The output flange of our joint has an open hole in the middle, and behind it sits the front bearing of the motor shaft. We want one small piece that covers the hole and holds the bearing's inner ring on the shaft.

Datum: the front face of that bearing, measuring forward.

- Bearing inner ring: 3 mm bore, 5.2 mm outside. Only this ring may be touched.
- Shaft: ends 0.1 mm behind the datum, with an M2 thread 3.7 mm deep.
- Flange: bore 8.4 mm up to 0.9, then 12 mm up to its front face at 4.07. A link may be bolted flat across that face.

Your piece turns with the shaft at 3,000 rpm while the flange turns at 310, so they must not rub. It is visible when no link is fitted. Dry indoor air; 1,000 a year.

This is a small round part on show, so it is turned from stainless 303 bar. That steel machines freely and needs no plating, only passivating.

A 5 mm hub reaches back to the bearing. It presses on the inner ring, which is 5.2 mm across, and passes through the 8.4 mm bore with 1.7 mm to spare all round. The shaft ends 0.1 mm behind the ring's face, so the screw clamps the ring and not the shaft end.

The cover itself is 11.6 mm across in the 12 mm bore. The 0.2 mm gap keeps most dirt out without rubbing. It spans from 1.2 to 2.8 mm, 0.3 mm clear of the step behind it.

An M2 × 5 pan-head screw sits in a 4.3 mm counterbore inside a shallow dish. Its head ends at 3.5 mm, so a link bolted across the flange at 4.07 stays clear. About 3 mm of thread engages in the shaft.

The model, in FreeCAD:

```python
"""Centre disc. +z points forward; z = 0 lies 1.5 mm in front of the bearing's front face, so add 1.5 to get the brief's heights."""

import FreeCAD as App
import Part
from FreeCAD import Vector

EDGE = 0.3  # broken edges and lead-ins
Z_FRONT_BEARING = -1.5
DISC_D, Z_DISC, Z_DISC_BACK, DISC_HUB_D = 11.6, 1.3, -0.3, 5
DISH_D, DISH_DEPTH, DISC_SINK_D, Z_DISC_SCREW = 6.4, 0.3, 4.3, 0.4
SMALL_HOLE_D = 2.2


def half_section(*corners):
    """Face in the XZ plane from the (diameter, z) corners of a turned outline."""
    points = [Vector(d / 2, 0, z) for d, z in corners]
    return Part.Face(Part.makePolygon(points + points[:1]))


disc = half_section((DISH_D, Z_DISC), (DISC_D - 2 * EDGE, Z_DISC), (DISC_D, Z_DISC - EDGE), (DISC_D, Z_DISC_BACK),
                    (DISC_HUB_D, Z_DISC_BACK), (DISC_HUB_D, Z_FRONT_BEARING),
                    (SMALL_HOLE_D, Z_FRONT_BEARING), (SMALL_HOLE_D, Z_DISC_SCREW), (DISC_SINK_D, Z_DISC_SCREW), (DISC_SINK_D, Z_DISC - DISH_DEPTH),
                    (DISH_D - 2 * DISH_DEPTH, Z_DISC - DISH_DEPTH)).revolve(Vector(0, 0, 0), Vector(0, 0, 1), 360)

result = disc
Part.show(result)
```
